This is the sealed backbone of a four-wheel pipe crawler, 20 a year. The origin lies midway between the axles at axle height, with y forward and z up. At y ±159.5 on both sides a bearing carrier enters on a 45 mm spigot, with four M5 on a 58 mm circle. Inside, two 35 mm motors lie end to end along y; their brackets stand at z −28 on M4 at x ±14, y ±123.5, keyed by an 18 mm tongue. Chains 8.6 mm wide run at x ±22.5, reach 26.6 mm round each axle, and rest on rails, screwed down with M3 at y ±60. A deck closes the top at z 34, on M4 at x ±32.5, y −167.5, −119.5, 168.5 and 200.5; the body hangs from it when the crawler is lowered into a manhole, with up to 520 N. Tail fittings take M6 at x ±19, z −2 and x ±25, z −22; the lower pair tows 580 N, by an eye whose M8 shank reaches 3 mm into the rear face at x 0, z −22. A 14 mm cable way lies at x −12, z 22, and a 4 mm gas way at x 0, z 6. The wheels leave 76 mm between them. It holds 0.5 bar, 2 m under water.

Everything that must stay in line is cut from one block of 6061-T6, since a welded box would distort at the carrier bores and add seams to leak. At 20 a year milling needs no more tooling than a drill jig.

The block is 72 mm wide, 2 mm clear of each wheel. A room of 56 x 386 mm leaves 1.2 mm beside the chains and about 7 mm beyond them at each end. The side walls are 8 mm thick, enough for the carriers' spigots. Their M5 holes break into the room, so those screws need thread sealant.

The end walls are 16.5 mm, because the M6 threads run 11.6 mm deep and must stay blind. Towing puts 290 N on each lower screw.

A groove 18 mm wide and 1.5 mm deep in the floor lines up both motor brackets. Round the top runs a rebate 1.5 mm wide and 2.6 mm deep for a 2 mm sealing cord. The 0.5 bar lifts the deck with 1.15 kN, and lowering the crawler adds up to 0.52 kN. Eight M4 screws share the 1.67 kN, about 210 N each.

The part in CadQuery (millimetres):

```python
"""Body. The origin lies midway between the axles."""

import math

import cadquery as cq

PITCH = {1.6: 0.35, 2: 0.4, 2.5: 0.45, 3: 0.5, 4: 0.7, 5: 0.8, 6: 1, 8: 1.25}
WHEEL_D = 220
AXLE_Z = WHEEL_D / 2
WHEELBASE = 319
BODY_W, BODY_H, BODY_TOP = 72, 72, 144
BODY_END, BODY_CHAMFER = 50, 6  # beyond each axle
BODY_L = WHEELBASE + 2 * BODY_END
MIDDLE_Y = WHEELBASE / 2
ROOM_W, ROOM_L, ROOM_R, FLOOR_Z = 56, 386, 8.5, 82
GUIDE_W, GUIDE_DEEP, GUIDE_L = 18, 1.5, 300  # groove for the motor brackets' tongues
CORD_REBATE = 1.5
CORD_DEEP = 2.6
DECK_SCREW_X, DECK_SCREW_Y = 32.5, (-8, 40, 328, 360)  # y from the rear axle; clear of all that stands on the deck, so the deck lifts off complete
CARRIER_SPIGOT = 45
CARRIER_CIRCLE = 58
CHAIN_X = 22.5
RAIL_SCREWS = 120
BRACKET_SCREW = (14, 36)
TAIL_T, TAIL_SEAM_Z, TAIL_SCREW = 10, 98, (19, 108)
TOW_H, TOW_SCREW_X = 20, 25
TOW_Z = TAIL_SEAM_Z - TOW_H / 2
EYE_SHANK = 13
VALVE_Z = 116
VALVE_PASSAGE = 4
EYE_RELIEF = 9
ELBOW_AT = (-12, 132)
TETHER_PASSAGE = 14


def rounded(w, l, r):
    """A rectangle with rounded corners."""
    return cq.Sketch().rect(w, l).vertices().fillet(r)


def tap_drill(d, pitch):
    return round(d - pitch + 0.01, 1) if d > 3 else round(d - pitch, 2)


def tapped(places, d, deep, pitch=None):
    """A blind thread, with the tap drill running on two pitches under it."""
    pitch = pitch or PITCH[d]
    return places.cboreHole(tap_drill(d, pitch), d, deep, deep + 2 * pitch)


DECK_SCREWS = [(i * DECK_SCREW_X, y - MIDDLE_Y) for i in (-1, 1) for y in DECK_SCREW_Y]

top, floor, rear = BODY_TOP - AXLE_Z, FLOOR_Z - AXLE_Z, -BODY_L / 2
on_top = cq.Workplane("XY", origin=(0, 0, top))
on_floor = cq.Workplane("XY", origin=(0, 0, floor))
on_side = cq.Workplane("YZ", origin=(BODY_W / 2, 0, 0))
on_tail = cq.Workplane("XZ", origin=(0, rear, -AXLE_Z))

body = (
    cq.Workplane("XY", origin=(0, 0, top - BODY_H))
    .box(BODY_W, BODY_L, BODY_H, centered=(True, True, False))
    .edges("|X and <Z")
    .chamfer(BODY_CHAMFER)
)
body = body.copyWorkplane(on_top).placeSketch(rounded(ROOM_W, ROOM_L, ROOM_R)).cutBlind(floor - top)
body = body.copyWorkplane(on_floor).slot2D(GUIDE_L, GUIDE_W, 90).cutBlind(-GUIDE_DEEP)
body = (
    body.copyWorkplane(on_top)
    .placeSketch(rounded(ROOM_W + 2 * CORD_REBATE, ROOM_L + 2 * CORD_REBATE, ROOM_R + CORD_REBATE))
    .cutBlind(-CORD_DEEP)
)

body = tapped(body.copyWorkplane(on_top).pushPoints(DECK_SCREWS), 4, 7.5)
body = tapped(
    body.copyWorkplane(on_floor).rarray(2 * BRACKET_SCREW[0], WHEELBASE - 2 * BRACKET_SCREW[1], 2, 2), 4, 6.6
)
body = tapped(body.copyWorkplane(on_floor).rarray(2 * CHAIN_X, RAIL_SCREWS, 2, 2), 3, 6.4)

# wheel carriers: spigot seats with a lead-in, through both side walls
body = body.copyWorkplane(on_side).rarray(WHEELBASE, 1, 2, 1).hole(CARRIER_SPIGOT)
body = body.faces("<X or >X").edges("%CIRCLE").chamfer(1)
reach = CARRIER_CIRCLE / 2 * math.sqrt(0.5)
carrier_screws = [
    (k * MIDDLE_Y + i * reach, j * reach) for k in (-1, 1) for i in (-1, 1) for j in (-1, 1)
]
body = body.copyWorkplane(on_side).pushPoints(carrier_screws).hole(5)  # the screws go in with thread sealant

tail_screws = [(i * x, z) for i in (-1, 1) for x, z in (TAIL_SCREW, (TOW_SCREW_X, TOW_Z))]
body = tapped(body.copyWorkplane(on_tail).pushPoints(tail_screws), 6, 11.6)
body = body.copyWorkplane(on_tail).pushPoints([(0, TOW_Z)]).hole(EYE_RELIEF, EYE_SHANK - TAIL_T + 1)
for at, d in (((0, VALVE_Z), VALVE_PASSAGE), (ELBOW_AT, TETHER_PASSAGE)):
    body = body.copyWorkplane(on_tail).pushPoints([at]).hole(d, BODY_END / 2)

result = body
```
